- Carries six loose cutting blades under a robotic lawn mower.
- Turns at 2,400 rpm; driving torque up to 0.64 N m.
- Datum: spindle axis and the face on which the blades lie (z 0, z up), in mm.
- Hub: 44 mm flange on z 0, with a 17 mm spigot reaching 3 below it and three M4 threads on a 28 circle. A 45 mm steel plate clamps from below.
- Blades: lie on z 0 and turn freely all the way round pivots on a 188 circle, 60° apart. They are 17 wide and reach 36 from the pivot at one end and 9 at the other. Each pulls outward with 21 N.
- Pivot nuts: six-sided shanks, 6 across flats, pass through the part and must not turn. With its screw, each weighs 4 g.
- Hits stones and roots; wet grass.
- 5,000 a year.

Blades that hit stones jolt their carrier, so I mould it in PA6-GF30, which is tough and keeps the spinning mass low.

- **Plate:** 212 mm across and 3.5 mm thick. That is 0.5 mm more than the spigot's length, so the clamp plate grips the disc and not the spigot.
- **Pivots:** six hexagonal holes, 6.1 mm across flats, key the nuts while their screws are turned. A blade's 21 N and the 24 N of its nut and screw, on 6 × 3.5 mm of hole, make only 2 MPa, and about 8 mm of plastic remains outside each hole for blows.
- **Stiffening:** a ring 108 mm across and six ribs stand 6 mm high on the top face. A blade swinging inward comes nearest with a corner, 37 mm from its pivot: that is 57 mm from the axis, and clears the ring by about 3 mm. The ribs end just outside the hub, in round noses. Where ring and ribs meet the plate and each other, blows would start cracks from sharp corners in glass-filled nylon, so these corners have a radius of 0.8 mm, which also runs round the noses. The blades still clear it by 2 mm, and the hub by 1.5 mm.
- **Underside:** flat, with a rounded edge, so that it slides over grass.

The part in CadQuery (millimetres):

```python
"""Disc. Its top face, on which the blades lie, is at z = 0."""

import math
import cadquery as cq

DRAFT = 1
RIB_ROOT = 0.8  # radius in the inside corners at the ring and ribs
DISC_D = 212
DISC_T = 3.5
HUB_PCD = 28
BLADES = 6
PIVOT_R = 94
PIVOT_FLATS = 6
DISC_HUB = (44, 8, 20, 21, 17)  # flange diameter and height, boss diameter, whole height, spigot


def lean(height, degrees=DRAFT):
    return abs(height) * math.tan(math.radians(degrees))


def rib(a, b, root, tip, thick=1.8):
    """A drafted rib from a to b, thick at its free edge. Its end at a is round."""
    length = math.dist(a, b)
    middle = thick / 2  # centre of the round end
    sections = []
    for z, grow in ((root, lean(tip - root, 0.6)), (tip, 0)):
        r = thick / 2 + grow
        s = r * math.sqrt(0.5)
        plane = cq.Plane(origin=(a[0], a[1], z), xDir=(b[0] - a[0], b[1] - a[1], 0), normal=(0, 0, 1))
        sections.append(
            cq.Workplane(plane)
            .moveTo(middle, r)
            .threePointArc((middle - s, s), (middle - r, 0))
            .threePointArc((middle - s, -s), (middle, -r))
            .lineTo(length + grow, -r)
            .lineTo(length + grow, r)
            .close()
            .val()
        )
    return cq.Solid.makeLoft(sections, True)


def inside_corner(edge):
    """Whether the edge is at the foot of the ring and ribs, or upright between a rib and the ring."""
    start, end, centre = edge.startPoint(), edge.endPoint(), edge.Center()
    foot = max(abs(start.z), abs(end.z)) < 1e-3 and 20 < math.hypot(start.x, start.y) < 60
    upright = 1 < centre.z < 5 and 50 < math.hypot(centre.x, centre.y) < 53 and abs(centre.y) > 1
    return foot or upright


def ring_of(count, radius, start=0.0):
    return [(radius * math.cos(a), radius * math.sin(a)) for a in (math.radians(start + 360 * k / count) for k in range(count))]


bore_r = DISC_HUB[4] / 2 + 0.05
disc = (
    cq.Workplane("XZ")
    .polyline([(bore_r, -DISC_T), (DISC_D / 2 - 1.5, -DISC_T), (DISC_D / 2, 0), (bore_r, 0)])
    .close()
    .revolve(360, (0, 0), (0, 1))
    .faces("<Z")
    .edges(cq.selectors.RadiusNthSelector(-1))
    .fillet(2)
)

ring = (
    cq.Workplane("XZ")
    .polyline([(52 + lean(1), -1), (54 + lean(7), -1), (54, 6), (52 + lean(8), 6)])
    .close()
    .revolve(360, (0, 0), (0, 1))
)
ribs = [rib((x * 0.46, y * 0.46), (x, y), -1, 6) for x, y in ring_of(BLADES, 53, 30)]
disc = cq.Workplane(obj=disc.val().fuse(ring.val(), *ribs).clean())
disc = disc.edges().filter(inside_corner).fillet(RIB_ROOT)  # against cracks from blows

disc = disc.cut(cq.Workplane("XY").pushPoints(ring_of(3, HUB_PCD / 2)).circle(4.3 / 2).extrude(-DISC_T))
disc = disc.cut(
    cq.Workplane("XY")
    .polarArray(PIVOT_R, 0, 360, BLADES)
    .polygon(6, 2 * (PIVOT_FLATS + 0.1) / math.sqrt(3))
    .extrude(-DISC_T)
)

result = disc
```
